We need a rear cover for a servo motor, 60,000 a year, sealed to IP65 against oil mist. Datum is the bracket's rear face, z back, x toward the cable side.

The bracket has a centring rim 62.2 across and 2 high, and round it a land out to 64.6 that stands 0.75 high. A 1 mm rubber sheet lies outside the land. M3 threads are at (30, -21) and every 90 degrees; M4 bolt heads, 7 across and 4 high, at (35.5, 22) and every 90 degrees.

Under the cover are a 55 mm board, a strip that reaches x -32.2, and leads up to z 17. A cable outlet seats at x 39.3, with M2 screws at (y, z) -1.15, 4.6; -1.15, 16.4; -21.45, 16.4. A plug, 7.5 x 4.3, passes at -10, 12.3.

Follow the body: 80 square, flats 51.6 wide, corner channels of R7. Height up to 25.

A deep shell with screw columns and cored corners is a die casting; A380, painted, with rim, seat, slot and holes machined.

The faced rim comes down on the bracket's land, metal on metal, so the screws cannot crush the rubber beyond 0.75, a squeeze of 25%. The inside is round at the rim to fit the centring rim, and has a bay behind each flat. The bay at -x gives the strip room, since the round part ends at 31.2. Walls are 3 mm at the rim and the roof is 2.5, with its inside at z 18.

Pockets for the M3 heads are sunk 4.5 from the back and open into the corner channels. Notches clear the M4 heads, and the metal above them is cored out.

On the cable side a flat is milled at x 39.3, with a 10 x 7 slot for the plug. A rib inside gives two of the M2 threads their depth.

The model, in CadQuery:

```python
"""Encoder cover, in the motor's own frame: z = 0 is the motor's mounting face, so the bracket's rear face lies at z = 94.5."""

import math
import cadquery as cq

BODY = 80
HALF = BODY / 2
STOCK = 0.5  # on cast faces that are machined
DRAFT = 1
CORE_DRAFT = 2.2
PITCH = {2: 0.4, 2.5: 0.45, 3: 0.5, 4: 0.7, 6: 1}  # ISO metric coarse
CLEARANCE = {2: 2.4, 2.5: 2.9, 3: 3.4, 4: 4.5}  # ISO 273 medium
REAR_FACE = 94.5
BODY_L = 115
FLAT, CHANNEL_R, EDGE_R = 25.8, 7, 1  # half the width of a flat
TIE_AT = (35.5, 22)
BOARD_T = 1.6
REGISTER_D = 62.2
DISC_T = 1
DISC_Z = 100.5
SENSOR, MASK_T, MASK_GAP = (5, 5, 0.9), 0.6, 0.2  # light sensor and mask under the board, and the gap to the code disc: they set the board's height
ENCODER_BOARD_Z = DISC_Z + DISC_T + MASK_GAP + MASK_T + SENSOR[2]
SOCKET_AT = (18, -10)
GASKET_GAP = 0.75
COVER_Z = REAR_FACE + GASKET_GAP
COVER_WALL, COVER_ROOF, COVER_BAY = 3, 2.5, 29.6
LOBE_AT, LOBE_R, LOBE_TURN = 31.5, 4.2, 41
COVER_SCREW_AT, COVER_SCREW_D = (30, -21), 3
TIE_CORE_AT, SCREW_CORE_AT = (34.9, 21.4), (35.7, -19.5)  # cored pockets in the corners
POCKET_W, POCKET_Z = 8, 110.5
TIE_NOTCH_R, TIE_NOTCH_Z = 4.3, 100.3
SEAT_X, LEAD_SLOT = 39.3, (10, 7)  # milled seat of the encoder outlet, and the way for its plug
SIGNAL_W = 20.5
SIGNAL_L = 17
SIGNAL_Y = -13.8
SIGNAL_Z = 96.5
EAR_W = 5
SIGNAL_SCREW_D = 2
SIGNAL_SCREW_IN = 2.6
SIGNAL_THREAD = 3.7
SIGNAL_EDGES = (SIGNAL_Y - SIGNAL_W / 2, SIGNAL_Y + SIGNAL_W / 2 + EAR_W)
SIGNAL_SCREWS = [  # y, z
    (SIGNAL_EDGES[1] - SIGNAL_SCREW_IN, SIGNAL_Z + SIGNAL_SCREW_IN),
    (SIGNAL_EDGES[1] - SIGNAL_SCREW_IN, SIGNAL_Z + SIGNAL_L - SIGNAL_SCREW_IN),
    (SIGNAL_EDGES[0] + SIGNAL_SCREW_IN, SIGNAL_Z + SIGNAL_L - SIGNAL_SCREW_IN),
]
LEAD_Z = ENCODER_BOARD_Z + BOARD_T + 2


def slope(degrees):
    return math.tan(math.radians(degrees))


def around(points, count, first=0):
    """The points, repeated count times round the axis."""
    turned = []
    for k in range(count):
        a = math.radians(first + k * 360 / count)
        for x, y in points:
            turned.append((x * math.cos(a) - y * math.sin(a), x * math.sin(a) + y * math.cos(a)))
    return turned


def cut_around(body, tool):
    """Cut the tool from the body at each of the four corners."""
    for k in range(4):
        body = body.cut(tool.rotate((0, 0, 0), (0, 0, 1), 90 * k))
    return body


def from_axis(v):
    return math.hypot(v.X, v.Y)


def body_section():
    """The body's section: a square with a channel along each corner."""
    channel = 2 * (HALF - FLAT)
    return (
        cq.Sketch()
        .rect(BODY, BODY)
        .push(around([(HALF, HALF)], 4))
        .rect(channel, channel, mode="s")
        .reset()
        .vertices()
        .filter(lambda v: from_axis(v) > HALF)
        .fillet(EDGE_R)
        .reset()
        .vertices()
        .filter(lambda v: from_axis(v) < HALF)
        .fillet(CHANNEL_R)
        .reset()
    )


def drill_depth(d, thread):
    return thread + 1.7 * PITCH[d]


def tapped_hole(d, thread):
    """A blind tapped hole, from x = 0 inward."""
    r, core, deep = d / 2, (d - PITCH[d]) / 2, drill_depth(d, thread)
    return (
        cq.Workplane("XY")
        .polyline([(0, 0), (0, r + 0.15), (-0.15, r), (-thread, r), (-thread, core), (-deep, core), (-deep - core * slope(20), 0)])
        .close()
        .revolve(360, (0, 0, 0), (1, 0, 0))
    )


def cover_room():
    """The inside of the cover at its rim: round, with a bay behind each flat and a lobe behind each channel."""
    r, bay_l = REGISTER_D / 2 + 0.15, 2 * (HALF - COVER_WALL)
    return (
        cq.Sketch()
        .circle(r)
        .rect(bay_l, COVER_BAY)
        .rect(COVER_BAY, bay_l)
        .push(around([(LOBE_AT, 0)], 4, LOBE_TURN))
        .circle(LOBE_R)
        .reset()
        .clean()
        .vertices()
        .filter(lambda v: from_axis(v) > HALF - COVER_WALL)
        .fillet(2.5)
        .reset()
        .vertices()
        .filter(lambda v: abs(from_axis(v) - r) < 0.01)
        .fillet(1)
        .reset()
    )


def cones(point, z, r1, r2, height):
    """A conical core at the point, and at its like in the other corners."""
    cone = cq.Solid.makeCone(r1, r2, height)
    return (
        cq.Workplane("XY", origin=(0, 0, z))
        .pushPoints(around([point], 4))
        .eachpoint(lambda loc: cone.moved(loc), True)
    )


def cover_skin():
    rim = COVER_Z - STOCK
    skin = (
        cq.Workplane("XY", origin=(0, 0, rim))
        .placeSketch(body_section())
        .extrude(BODY_L - rim, taper=DRAFT)
        .faces(">Z")
        .edges()
        .fillet(0.5)
    )
    # Pockets for the cover's screws open into the corner channels
    pocket = (
        cq.Workplane("XY", origin=(COVER_SCREW_AT[0], COVER_SCREW_AT[1] - POCKET_W / 2, BODY_L))
        .slot2D(2 * POCKET_W + 0.4, POCKET_W + 0.4, 90)
        .extrude(POCKET_Z - BODY_L, taper=3)
    )
    return cut_around(skin, pocket)


def cover_casting():
    rim, deep = COVER_Z - STOCK, BODY_L - COVER_ROOF - COVER_Z + STOCK
    room = (
        cq.Workplane("XY", origin=(0, 0, rim))
        .placeSketch(cover_room())
        .extrude(deep, taper=CORE_DRAFT)
        .faces(">Z")
        .edges()
        .fillet(1)
    )
    # A rib takes two screws of the encoder outlet
    rib = (
        cq.Workplane("XY", origin=(HALF - 2, SIGNAL_SCREWS[0][0], rim + deep))
        .slot2D(12, 6.6)
        .extrude(-deep, taper=CORE_DRAFT)
    )
    tie_notch = (
        cq.Workplane("XY", origin=(TIE_AT[0] - TIE_NOTCH_R + 10, TIE_AT[1] - TIE_NOTCH_R + 10, rim))
        .placeSketch(cq.Sketch().rect(20, 20).vertices().fillet(TIE_NOTCH_R).reset())
        .extrude(TIE_NOTCH_Z - rim, taper=3)
    )
    casting = cut_around(cover_skin().cut(room.cut(rib)), tie_notch)
    # The corners are cored: over each tie bolt, and beside each screw
    return (
        casting
        .cut(cones(TIE_CORE_AT, TIE_NOTCH_Z, 3, 2.5, BODY_L - COVER_ROOF - TIE_NOTCH_Z))
        .cut(cones(SCREW_CORE_AT, rim, 2.3, 1.7, POCKET_Z - COVER_ROOF - rim))
    )


# The rim is machined to COVER_Z
cover = cover_casting().cut(
    cq.Workplane("XY", origin=(0, 0, COVER_Z)).rect(2 * BODY, 2 * BODY).extrude(-5)
)
cover = cover.cut(
    cq.Workplane("XY", origin=(0, 0, COVER_Z))
    .pushPoints(around([COVER_SCREW_AT], 4))
    .circle(CLEARANCE[COVER_SCREW_D] / 2)
    .extrude(BODY_L - COVER_Z)
)

# Seat, lead slot and screw holes of the encoder outlet
cover = cover.cut(
    cq.Workplane("XY")
    .box(2, BODY, BODY, centered=False)
    .translate((SEAT_X, SIGNAL_EDGES[1] + 1 - BODY, COVER_Z))
)
cover = cover.cut(
    cq.Workplane("YZ", origin=(SEAT_X, SOCKET_AT[1], LEAD_Z))
    .rect(*LEAD_SLOT)
    .extrude(-7)
    .edges("|X")
    .fillet(2)
)
for y, z in SIGNAL_SCREWS:
    cover = cover.cut(tapped_hole(SIGNAL_SCREW_D, SIGNAL_THREAD).translate((SEAT_X, y, z)))

result = cover
```
